Please design the base plate that a floor robot's squeegee arm swings under. Origin is the swing axis; x runs to the robot's left, y to the rear.

- A 304 stainless pin with a 20 mm spigot enters from below at the origin and stays there for good.
- Two 4 mm cheeks stand on top with their inner faces at x = ±44, from y = -35 to 35, each with a 30 mm tab at y = 0. They are 304 too, and never come off.
- The arm carries a 16 mm pin, 52 mm ahead of the axis. It reaches 7 mm above the plate's underside, and its last 1.6 mm are chamfered. It must be stopped at 30° either way. In a snag it hits the stop with 4.3 kN.
- A centring lever pivots on an M8 shoulder screw at (60, -52).
- Its spring hangs on an M8 post at (-56, 72) and pulls up to 293 N.

It lives in dirty water and detergent. 200 a year.

Everything here sits on one level, so a flat plate is enough. I take 8 mm stainless 304, laser cut and then tapped: it stands the water, welds to pin and cheeks, and gives both M8 holes 8 mm of thread.

The stop is a curved slot at 52 mm radius, 16.5 mm wide. Its ends are set so the pin touches at 30°. Without its chamfer the pin bears on 5.4 mm of the plate's thickness. At 4.3 kN it presses on 16 × 5.4 mm, about 50 MPa against a yield near 210 MPa, and almost 11 mm of plate remains ahead of the slot.

The cheeks' tabs drop into notches that are open to the sides and 30.25 mm long, so they locate the cheeks fore and aft and leave room to weld. The spigot's hole is 20.2 mm. The plate is 108 mm wide under the cheeks. Beyond that it grows only two ears, one out to the lever's pivot and one back to the spring post, instead of a full rectangle.

The part in build123d (millimetres):

```python
"""Swing foot. Carries the squeegee's swing pin, and on two ears the centring lever and its spring. The tower's cheeks stand on it, with their tabs in its notches, and the stop pin runs in its slot. z counts from the floor: with the squeegee raised, the plate lies from 131 to 139."""

import math
from build123d import *

CUT = Mode.SUBTRACT


def cos(angle):
    return math.cos(math.radians(angle))


def tan(angle):
    return math.tan(math.radians(angle))


def oblong(u, v, width, height, r=0):
    """A rectangle about (u, v), as corners (u, v, radius)."""
    return [(u + a * width / 2, v + b * height / 2, r) for a, b in ((1, -1), (1, 1), (-1, 1), (-1, -1))]


def grown(corners, by):
    """An anticlockwise outline of corners (u, v, radius) with every edge moved outward."""
    out = []
    for a, b, c in zip(corners[-1:] + corners[:-1], corners, corners[1:] + corners[:1]):
        e, f = Vector(b[0] - a[0], b[1] - a[1]).normalized(), Vector(c[0] - b[0], c[1] - b[1]).normalized()
        shift = Vector(e.Y + f.Y, -e.X - f.X) * (by / (1 + e.dot(f)))
        r = b[2] if len(b) > 2 else 0
        out.append((b[0] + shift.X, b[1] + shift.Y, max(r + math.copysign(1, e.cross(f).Z) * by, 0.3) if r else 0))
    return out


PLATE = 4
TAB = 30
TAB_PLAY = 0.25
CHEEK_X = 44
TOWER_Z = 125
CHEEK_L = 70
DECK_MOUNT = (25, 10)
FOOT_TOP = TOWER_Z + DECK_MOUNT[1] + PLATE
SWING = 30
SWING_PIN = 20
ARM_T = 8
STOP_R = 52
STOP_D = 16
LEVER_PIVOT = (60, -STOP_R)
FOOT_POST = (-56, 72)


def level(z):
    return Plane.XY.offset(z)


def edges_of(corners):
    """The lines and arcs of an outline, in order."""
    turns = []
    for a, b, c in zip(corners[-1:] + corners[:-1], corners, corners[1:] + corners[:1]):
        p, r = Vector(b[0], b[1]), b[2] if len(b) > 2 else 0
        e, f = (p - Vector(a[0], a[1])).normalized(), (Vector(c[0], c[1]) - p).normalized()
        half = e.get_angle(f) / 2
        turns.append((p - e * r * tan(half), p + (f - e).normalized() * r * (1 / cos(half) - 1), p + f * r * tan(half)) if r else (p, None, p))
    edges = []
    for (start, middle, end), (following, _, _) in zip(turns, turns[1:] + turns[:1]):
        edges += [Edge.make_three_point_arc(start, middle, end)] if middle is not None else []
        edges += [Edge.make_line(end, following)] if (end - following).length > 1e-6 else []
    return edges


def outline(corners, by=0):
    """The face inside an outline, looking along +z."""
    face = Face(Wire(edges_of(grown(corners, by) if by else corners)))
    return face if face.normal_at().Z > 0 else -face


def pierce(spots, d):
    """Round holes in the sketch that is being drawn."""
    with Locations(*spots):
        Circle(d / 2, mode=CUT)


def windows(outlines):
    add([outline(corners) for corners in outlines], mode=CUT)


STOP_SLOT = SWING - 0.25

half, nose, tail, ear, (x, y) = CHEEK_X + 10, -STOP_R - 19, CHEEK_L / 2 + 3, LEVER_PIVOT[0] + 12, FOOT_POST
with BuildPart() as part:
    with BuildSketch(level(FOOT_TOP - ARM_T)):
        add(outline([(ear, nose, 10), (ear, -41, 10), (half, -30, 10), (half, tail, 3), (x + 10, tail, 6), (x + 10, y + 10, 9), (x - 10, y + 10, 9), (x - 10, 32, 10), (-half, 20, 5), (-half, nose, 8)]))
        windows([oblong(u, 0, 40, TAB + TAB_PLAY) for u in (CHEEK_X + 20, -CHEEK_X - 20)])
        SlotArc(CenterArc((0, 0), STOP_R, 270 - STOP_SLOT, 2 * STOP_SLOT), STOP_D + 0.5, mode=CUT)
        pierce([(0, 0)], SWING_PIN + 0.2)
        pierce([FOOT_POST, LEVER_PIVOT], 8)
    extrude(amount=ARM_T)

result = part.part
```
